A shoulder muscle of our crawling robot runs across the chest above another muscle. This part stands on the girdle plate and turns the upper muscle's steel rope down through that plate.

Take the plate's face below the rope's hole as datum. The rope, 1.4 mm thick, arrives parallel to the plate and leaves straight down the axis. It turns on a flared steel eyelet with a shank 8 mm in diameter and 3.9 mm long, whose shoulder must sit 28 mm above the plate. The rope's line is then about 34 mm up. M3 threads lie 11.5 mm either side of the axis, in line with the rope's run.

The rope pulls up to 400 N, so the part feels 400 N sideways at the top and 400 N downward. It works indoors and dry. Four a year.

The sideways pull tries to tip the part over. About the plate it makes 400 × 34 = 13.6 N m. The downward pull resists with 400 × 16 = 6.4 N m about the end of a 32 mm foot. The remaining 7.2 N m, over 27.5 mm to the far screw, loads it with 260 N, which an M3 screw holds.

So the shape is an upside-down T, laser-cut from 12 mm 7075 plate and then drilled from above. The column is 13 mm wide. At its root the bending is 400 × 27.5 = 11 N m on about 333 mm³, or 33 MPa. Radii of 1.5 mm ease the two corners and still leave room for the screw heads on the 6.5 mm foot.

A 5 mm bore lets the rope down without touching. Its top is reamed to 8 mm, 5.5 mm deep, so the eyelet's shoulder seats before its shank bottoms.

The part in build123d (millimetres):

```python
"""Guide riser. It stands on the plate's face at y = 0, with y up; the rope's axis is at x = 0, z = 6."""

from build123d import *

CLEAR = {3: 3.4, 4: 4.5}
LEAD_IN = 0.3
EYELET_D = 8
EYELET_L = 3.9
GUIDE_L = 32
GUIDE_W = 12
GUIDE_SCREW = 11.5
RISER_H = 28
RISER_W = 13
RISER_FOOT = 6.5
RISER_BORE = 5
Y = Vector(0, 1, 0)
Z = Vector(0, 0, 1)
BOTH = (-1, 1)


def hole(at, along, d, depth, **more):
    """A drilled hole, depth deep at its full diameter; more: tap, tap_depth, ream, countersink."""
    return dict(at=tuple(Vector(at)), along=tuple(Vector(along)), d=d, depth=depth, **more)


def reamed(at, along, d, depth):
    return hole(at, along, round(d - 0.2, 1), depth + 1, ream=d, countersink=d + 2 * LEAD_IN)


def drill(holes):
    """Cuts the holes from the part being built."""
    tools = []
    for h in holes:
        r, depth = h.get("ream", h["d"]) / 2, h["depth"]
        mouth = h.get("tap", 2 * r) / 2
        sink = h.get("countersink", 2 * mouth) / 2
        line = [(0, -0.01), (sink, -0.01)] + [(sink, 0), (mouth, sink - mouth)] * (sink > mouth)
        line += [(mouth, h["tap_depth"]), (r, h["tap_depth"])] if "tap" in h else []
        line += [(r, depth), (0, depth + 0.6 * r)]
        tool = Solid.revolve(Face(Wire.make_polygon([(a, 0, b) for a, b in line])), 360, Axis.Z)
        tools.append(Plane(h["at"], z_dir=h["along"]).location * tool)
    for group in {h["along"] for h in holes}:
        add([t for t, h in zip(tools, holes) if h["along"] == group], mode=Mode.SUBTRACT)


def round_off(sketch, radius, *points):
    """Rounds the corners of the sketch being built that lie at these points."""
    fillet([sketch.vertices().sort_by_distance((*at, 0))[0] for at in points], radius)


def mirrored(*points):
    return [(k * p[0], *p[1:]) for p in points for k in BOTH]


def riser_outline():
    """A column on a foot, with y up."""
    side = [(GUIDE_L / 2, 0), (GUIDE_L / 2, RISER_FOOT), (RISER_W / 2, RISER_FOOT), (RISER_W / 2, RISER_H)]
    with BuildSketch() as riser:
        Polygon(*side, *((-x, y) for x, y in side[::-1]), align=None)
        round_off(riser, 1.5, *mirrored(side[2]))
    return riser.sketch


def riser_holes(thickness):
    return [hole((k * GUIDE_SCREW, 0, thickness / 2), Y, CLEAR[3], RISER_FOOT + 1) for k in BOTH]


GUIDE_RISER_HOLES = [*riser_holes(GUIDE_W), hole((0, 0, GUIDE_W / 2), Y, RISER_BORE, RISER_H), reamed((0, RISER_H, GUIDE_W / 2), -Y, EYELET_D, EYELET_L + 0.6)]
sketch = riser_outline()
thickness = GUIDE_W
holes = GUIDE_RISER_HOLES

with BuildPart() as plate:
    extrude(sketch, thickness, dir=Z)
    if holes:
        drill(holes)

result = plate.part
```
